A drone's landing leg swings on this bracket, under a flat frame plate. Take the leg's pivot as datum, x outboard and z up. The plate's underside is at z = 21.6 mm, and M3 screws go up into the frame at x = −28 and +8, each 10.5 mm either side of the centreline.

The leg is 25 mm across and ends in a fork with an 8.1 mm slot. The slot's floor is 30 mm from the pivot, and the fork's tips reach 8 mm past the pivot. It turns on a 5 mm bolt, and a 5 mm pin through the fork, 20 mm from the pivot, locks it in two positions: down, splayed 15° outboard, and level, straight outboard. It should stop by itself at both, so that the pin finds its hole. A hard landing pushes up with 130 N at the foot, 97 mm outboard of the pivot. The foot carries a long skid, and the push may come at either end of it, 218 mm fore or aft. Yearly need: 120.

The fork asks for a tongue between its cheeks: 8 mm thick, which leaves 0.1 mm of play. It has three 5 mm holes, one for the pivot and one for the lock pin in each position. Landing turns the leg with 130 N × 97 mm = 12.6 N m, so the pin takes 630 N and presses its hole with 16 MPa. The tongue's rim runs at 26.5 mm radius, which leaves 4 mm of metal outside the pin.

At each end of the 75° swing the tongue steps out into a shoulder. The leg's side meets it there, and the holes line up.

A 5 mm flange, 48 × 30 mm, bolts to the plate. It reaches further inboard, because landing levers that edge down: about 10.8 N m over 42 mm, or 130 N on each inner screw. Landing on one end of the skid is harder, as it also tips the flange over its long edge: 130 N × 203 mm = 26.4 N m over 25.5 mm, or 520 N on each of the two far screws. The inner one of them then takes about 650 N, which is 130 MPa in an M3. The tongue's root is bent with 55 MPa and the flange beside it with about 80 MPa, and 6061-T6 yields at 240 MPa. Tongue and flange are milled from one block of 6061, half from each side, so there is no joint to work loose.

CAD program (build123d, mm):

```python
"""Leg bracket. About the leg's pivot, with +x outboard."""

import math
from build123d import *

CLEAR_M3 = 3.2
TOP_Z = 433
FRAME_T = 3  # the two frame plates carry lift and landing; 2 would do in carbon
BOOM_H = 25
SLIDE_T, SLIDE_PLAY = 1.5, 0.4  # a rotor boom folds between the two plates, with a pad of this thickness above and below it, and this play in all
GAP = BOOM_H + 2 * SLIDE_T + SLIDE_PLAY
BOTTOM_Z = TOP_Z - 2 * FRAME_T - GAP
LEG_PIVOT, SPLAY = (160, 377), 15
LEG_D = 25
LEG_PIN_D = 5
LOCK_R = 20
TONGUE_T = 8
TONGUE_R = 26.5
TONGUE_CORNER = 2.6
STOP_R = 35
STOP_W = 5
FLANGE_X, FLANGE_W, FLANGE_T, FLANGE_SCREWS = (-34, 14), 30, 5, [(-28, 10.5), (-28, -10.5), (8, 10.5), (8, -10.5)]


def polar(r, angle, centre=(0, 0)):
    return centre[0] + r * math.cos(math.radians(angle)), centre[1] + r * math.sin(math.radians(angle))


LOCK_HOLES = [polar(LOCK_R, SPLAY - 90), polar(LOCK_R, 0)]
FLANGE_Z = BOTTOM_Z - LEG_PIVOT[1] - FLANGE_T


def tongue_outline():
    """In x and z about the leg's pivot: a sector between two stops, which the leg's side meets when down and when level."""
    def beside_leg(across, along):
        return polar(across, SPLAY + 180, polar(along, SPLAY - 90))
    r = LEG_D / 2
    start = math.sqrt(TONGUE_R ** 2 - r ** 2)
    with BuildSketch(mode=Mode.PRIVATE) as outline:
        with BuildLine():
            Polyline((start, r), (STOP_R, r), (STOP_R, FLANGE_Z), (FLANGE_X[1], FLANGE_Z), *((x, FLANGE_Z + FLANGE_T) for x in FLANGE_X[::-1]), (FLANGE_X[0], FLANGE_Z),
                     beside_leg(r + STOP_W, STOP_R), beside_leg(r, STOP_R), beside_leg(r, start))
            ThreePointArc(beside_leg(r, start), polar(TONGUE_R, -45), (start, r))
        make_face()
        fillet(outline.vertices().filter_by(lambda v: abs(math.hypot(v.X, v.Y) - TONGUE_R) < 0.01 or math.dist((v.X, v.Y), (FLANGE_X[1], FLANGE_Z)) < 0.01), TONGUE_CORNER)
    return outline.sketch


tongue = Plane.XZ * tongue_outline()
with BuildPart() as bracket:
    extrude(tongue, TONGUE_T / 2, both=True)
    with Locations((FLANGE_X[0], 0, FLANGE_Z)):
        Box(FLANGE_X[1] - FLANGE_X[0], FLANGE_W, FLANGE_T, align=(Align.MIN, Align.CENTER, Align.MIN))
    with Locations(Plane.XZ), Locations((0, 0), *LOCK_HOLES):
        Hole(LEG_PIN_D / 2)
    with Locations(*FLANGE_SCREWS):
        Hole(CLEAR_M3 / 2)

result = bracket.part
```
